A crank spans the inside of a bus plug and moves the switch's contacts. It swings 10.5° on two of these pivots, one in each side wall. Each pivot must also keep a set of disc springs squeezed, as their friction holds the crank still until the cam takes it along.

From the wall's inner face inward: a washer of 1.6 mm, the crank's arm of 3 mm with an 8.3 mm hole, then three disc springs, 16 mm outside and 8.2 mm inside. Each must be held at a height of 1.05 mm. The last one presses inward with its inner edge. The wall is 1.5 mm thick and has a 6.2 mm hole.

The springs push with 1,010 N at most. If an outer contact has welded, the nearer pivot also takes 611 × 0.81 − 415 × 0.53 = 275 N sideways, from the contact rod and the cam's pin. Two per plug make 6,000 a year, for indoor use.

The springs hold the crank properly only at their set height, and no one should have to adjust that. A shoulder rivet fixes it: the shoulder is 1.6 + 3 + 3 × 1.05 = 7.75 mm long and stands on the wall, so setting the tail cannot squeeze the springs further.

The shoulder is 8 mm across, to run in the arm's 8.3 mm hole. The head is 13 mm, which gives the last spring's 8.2 mm inner edge a broad seat.

The tail is 6 mm and is the weakest section. The springs pull on it with 1,010/28.3 = 36 MPa. The sideways load acts 3.1 mm from the wall and bends it by 275 × 3.1/21.2 = 40 MPa. Together that is 76 MPa, modest for steel.

At 6,000 a year the rivet is cold headed in two blows from soft C10C, which also lets the tail spread without cracking. It is zinc plated first. The set head outside the wall is 8.5 mm across.

The model, in FreeCAD:

```python
"""Crank rivet."""

import FreeCAD as App
import Part
from FreeCAD import Vector

SHEET = 1.5
LEVER = 3
PIVOT_D = 8
WIDTH = 254
CRANK_HALF = WIDTH / 2 - SHEET - 1.6
DISC_H = 1.05
DISCS = 3


def dome(d, height, rim):
    rise = height - rim
    radius = ((d / 2) ** 2 + rise ** 2) / (2 * rise)
    crown = Part.makeSphere(radius, Vector(0, 0, height - radius))
    return Part.makeCylinder(d / 2, height + 1).common(crown)


length = WIDTH / 2 - SHEET - CRANK_HALF + LEVER + DISCS * DISC_H
grip = SHEET
d = PIVOT_D

rivet = Part.makeCylinder(d / 2, length)
rivet = rivet.multiFuse([
    Part.makeCylinder(d / 2 - 1, grip, Vector(0, 0, -grip)),
    dome(d + 5, 2.4, 0.8).translated(Vector(0, 0, length)),
    dome(d + 0.5, 1.4, 0.6)
    .rotated(Vector(0, 0, 0), Vector(1, 0, 0), 180)
    .translated(Vector(0, 0, -grip)),
]).removeSplitter()

result = rivet
Part.show(result)
```
